A drone's flight controller and compass need a shelf in the nose, above the radio. Dimensions are in mm from the centreline, forward of the front face of a 3 thick bulkhead.

- Bulkhead: a slot 42 wide and 5 high, with fully round ends; its lower edge, flat for 37, is level with the shelf's underside.
- Two supports under the shelf, with M3 threads at ±45.4, 34.5 forward.
- Four rubber mounts with M3 threads, at ±33, 14 and 42 forward, carry the flight controller.
- Compass, 22 x 14, stuck down 58 forward. It needs surroundings that don't disturb it.
- The hull's inner wall is half an ellipse, 65 to each side and 80 forward. Leads up to 3.5 thick pass between wall and shelf.
- The load is under 0.15 kg, at 3 g.
- It must lift out after two screws; 200 a year.

The load is only about 4 N, so what matters is the compass. Phenolic laminate is not magnetic and doesn't conduct, so it neither disturbs the compass nor shorts a chafed lead. A 2 mm sheet, routed to outline, is enough.

The rear edge carries a tongue, 36 mm wide, that reaches 2.5 mm into the bulkhead's slot. It carries that end without a screw. Two M3 screws at the front supports do the rest: take them out, slide the tray forward and lift it.

The outline follows the nose 8 mm inside the wall, which leaves room for the leads all round. The front is cut off straight 66 mm from the bulkhead, just beyond the compass.

Holes for the mounts and supports are 3.4 mm. Their screws must be brass, and the threaded inserts in the mounts non-magnetic too: steel ones, the nearest 37 mm from the compass, can disturb it. An opening, 48 x 24 mm, lies between the four mounts, where the tray carries nothing.

CAD program (CadQuery, mm):

```python
"""Avionics tray. Forward is -y; the bulkhead's front face is at y = -121, and the tray's underside at z = 0."""

import math
import cadquery as cq

HALF_W, WALL = 68, 3
NOSE_Y = -204
NOSE_L = 84
PLATE_T = 2
BULKHEAD_Y = -118
BULKHEAD_T = 3
LEDGE_SCREW = 12
NOSE_LEDGE_ANGLE = 30
TRAY_IN, TRAY_NOSE, TRAY_END, TRAY_TONGUE = 11, -187, -127, (36, 2.5)
DAMPER_AT = (33, 14)
CONTROLLER_Y = -149


def sin(degrees):
    return math.sin(math.radians(degrees))


def cos(degrees):
    return math.cos(math.radians(degrees))


CHEEK_Y = NOSE_Y + NOSE_L
RIB_Y = BULKHEAD_Y - BULKHEAD_T             # the bulkhead's front face
DAMPERS = [(x * DAMPER_AT[0], CONTROLLER_Y + y * DAMPER_AT[1]) for x in (1, -1) for y in (1, -1)]


def ledge_screws():
    """Where the upright screws enter the ledge blocks."""
    a, b = HALF_W - WALL, NOSE_L - WALL
    x, y = a * cos(NOSE_LEDGE_ANGLE), CHEEK_Y - b * sin(NOSE_LEDGE_ANGLE)
    lean = math.degrees(math.atan2(a * sin(NOSE_LEDGE_ANGLE), b * cos(NOSE_LEDGE_ANGLE)))
    x, y = x - LEDGE_SCREW * cos(lean), y + LEDGE_SCREW * sin(lean)
    return [(x, y), (-x, y)]


# The fuselage from above, set back by TRAY_IN, between the tray's two ends
span = (
    cq.Workplane("XY")
    .center(0, (TRAY_NOSE + TRAY_END) / 2)
    .rect(2 * HALF_W, TRAY_END - TRAY_NOSE)
    .extrude(PLATE_T)
)
plate = (
    cq.Workplane("XY")
    .center(0, CHEEK_Y)
    .ellipse(HALF_W - TRAY_IN, NOSE_L - TRAY_IN)
    .extrude(PLATE_T)
    .intersect(span)
)

# Its tongue lies in the bulkhead's slot
tongue = (
    cq.Workplane("XY")
    .center(0, RIB_Y + TRAY_TONGUE[1] - 5)
    .rect(TRAY_TONGUE[0], 10)
    .extrude(PLATE_T)
)
tongue_corners = cq.selectors.BoxSelector(
    (-TRAY_TONGUE[0] / 2 - 1, TRAY_END - 1, -1),
    (TRAY_TONGUE[0] / 2 + 1, TRAY_END + 1, PLATE_T + 1),
)

result = (
    plate.union(tongue)
    .edges("|Z")
    .edges(tongue_corners)
    .fillet(1.6)
    .faces(">Z")
    .workplane(origin=(0, 0, PLATE_T))
    .moveTo(0, CONTROLLER_Y)
    .slot2D(48, 24)
    .cutThruAll()
    .pushPoints(DAMPERS + ledge_screws())
    .hole(2 * 1.7)
)
```
